Please design the connector end of a pressure bottle, 300 m rated and tested at 36 bar. Two a year.

The tube is 114.3 mm outside, with a seal seat of 98 mm bore, 28 mm deep. It has six M4 threads on a 106 mm circle. The seals are O-rings 92 x 3.5, and we want two in series.

Seven bought sockets or plugs go through the lid, with face seals outside: one M16 x 1.5, and six M12 x 1.5. Their locking sleeves are up to 24 mm across on the M16 and 22 on the M12s, and must be turned by hand. Wires leave them inside.

A tray hangs on the inner side by two M4 screws, 33.6 mm either side of centre and 24.4 below it. An M4 earth terminal is needed too. The lid must come off its seals without being levered.

The lid is turned from 6061 and anodised: a 10 mm flange that rests on the tube, and a 20 mm spigot of 97.9 mm. Two grooves with a 92.4 mm root leave 2.8 mm for the 3.5 mm cord, a squeeze of a fifth.

A 74 mm pocket gives the wires room and leaves a 15 mm wall. Taken as a plain disc held at the 98 mm seat, that wall sees at most 1.24 x 3.6 x (49/15)² = 48 MPa, roughly doubled at the edge of the centre port, which is still well below this alloy's yield.

The M16 port is central and the six M12 ports lie on a 27 mm radius, where the largest sleeves clear each other by 4 mm. Tray and earth threads are blind, in the rim between pocket and grooves, so they open no path for water. Anodising insulates, so the earth thread and the rim's face under its terminal are masked from it, or cut back to bare metal before the terminal goes on.

Two extra M4 threads in the flange take jacking screws that push the lid off its O-rings.

The part in build123d (millimetres):

```python
"""Bottle lid. z runs inward from the middle of its outer face; in the bottle, y points up."""

from math import cos, radians, sin
from build123d import *

PITCH = {2.5: 0.45, 3: 0.5, 4: 0.7, 5: 0.8, 6: 1, 8: 1.25, 10: 1.5, 12: 1.5, 14: 1.5, 15: 1, 16: 1.5, 17: 1, 18: 1.5, 20: 1.5}  # from M12, the fine threads of penetrators and connectors
CLEAR = {2.5: 2.9, 3: 3.4, 4: 4.5, 5: 5.5, 6: 6.6, 8: 9, 10: 11, 16: 16.5, 20: 20.5}
EDGE = 0.5
PIPE_D = 114.3
SEAT_D = 98
FLANGE_T = 10
SPIGOT_L = 20
SEAL_PLAY = 0.1
CAP_PCD = 106
CAP_SCREWS = 6
JACKS = 2  # M4 threads in each cover: M4 x 30 screws in them jack it off its O-rings
GROOVE_D, GROOVE_W, GROOVES, POCKET_D, CAP_WALL = 92.4, 4.7, (3.5, 11.5), 74, 15  # for O-rings 92 x 3.5
PORT_R = 27
BOTTLE_PORTS = (30, 90, 150, 210, 270, 330)
TRAY_EARS = (33.6, -24.4)
EARTH_STUD = (0, 41.5)
UP = (0, 0, 1)
DOWN = (0, 0, -1)
UNDER = (Align.CENTER, Align.CENTER, Align.MAX)
SIDES = (-1, 1)


def at(origin, way=UP, across=None):
    """A place whose z axis points along way."""
    return Plane(origin=origin, z_dir=way, x_dir=across).location


def polar(r, angle):
    return r * cos(radians(angle)), r * sin(radians(angle))


def circle_of(pcd, count, start=0):
    return [polar(pcd / 2, start + 360 * k / count) for k in range(count)]


def outline(*points, plane=Plane.XY):
    """A closed sketch through (u, v) or (u, v, size): a positive size chamfers that corner, a negative one rounds it."""
    with BuildSketch() as sketch:
        with BuildLine():
            Polyline(*(p[:2] for p in points), close=True)
        make_face()
        for u, v, size in (p for p in points if len(p) == 3):
            corner = sketch.vertices().sort_by_distance((u, v, 0))[0]
            chamfer(corner, size) if size > 0 else fillet(corner, -size)
    return plane * sketch.sketch


def turned(*points):
    """Half of a round piece's section, through (diameter, z)."""
    return outline(*((p[0] / 2, *p[1:]) for p in points), plane=Plane.XZ)


def groove(d, root, z, width):
    return (d, z), (root, z), (root, z + width), (d, z + width)


def drill(d, depth):
    Cylinder(d / 2, depth, align=UNDER, mode=Mode.SUBTRACT)


def tap(d, depth):
    drill(d, depth)
    drill(d - PITCH[d], depth + 2 * PITCH[d])


def end_cap(pocket, ports, blind, blind_size):
    """ports: (x, y, thread) through the wall; blind: tapped holes in the inner face."""
    d, end = SEAT_D - SEAL_PLAY, FLANGE_T + SPIGOT_L
    inside = ((POCKET_D, end, EDGE), (POCKET_D, CAP_WALL, -1.2), (0, CAP_WALL)) if pocket else ((0, end),)
    with BuildPart() as cap:
        revolve(turned((0, 0), (PIPE_D, 0, EDGE), (PIPE_D, FLANGE_T, EDGE), (d, FLANGE_T), *(p for z in GROOVES for p in groove(d, GROOVE_D, FLANGE_T + z, GROOVE_W)), (d, end, 1), *inside), Axis.Z)
        with Locations(*(at((x, y, 0), DOWN) for x, y in circle_of(CAP_PCD, CAP_SCREWS))):
            drill(CLEAR[4], FLANGE_T)
        with Locations(*(at((x, y, 0), DOWN) for x, y in circle_of(CAP_PCD, JACKS, 90))):
            drill(4, FLANGE_T)
        for x, y, thread in ports:
            with Locations(at((x, y, 0), DOWN)):
                drill(thread, CAP_WALL)
        with Locations(*((x, y, end) for x, y in blind)):
            tap(blind_size, 2.5 * blind_size)
    return cap.part


BOTTLE_LID = dict(pocket=True, ports=[(0, 0, 16)] + [(*polar(PORT_R, a), 12) for a in BOTTLE_PORTS], blind=[(s * TRAY_EARS[0], TRAY_EARS[1]) for s in SIDES] + [EARTH_STUD], blind_size=4)

result = end_cap(**BOTTLE_LID)
```
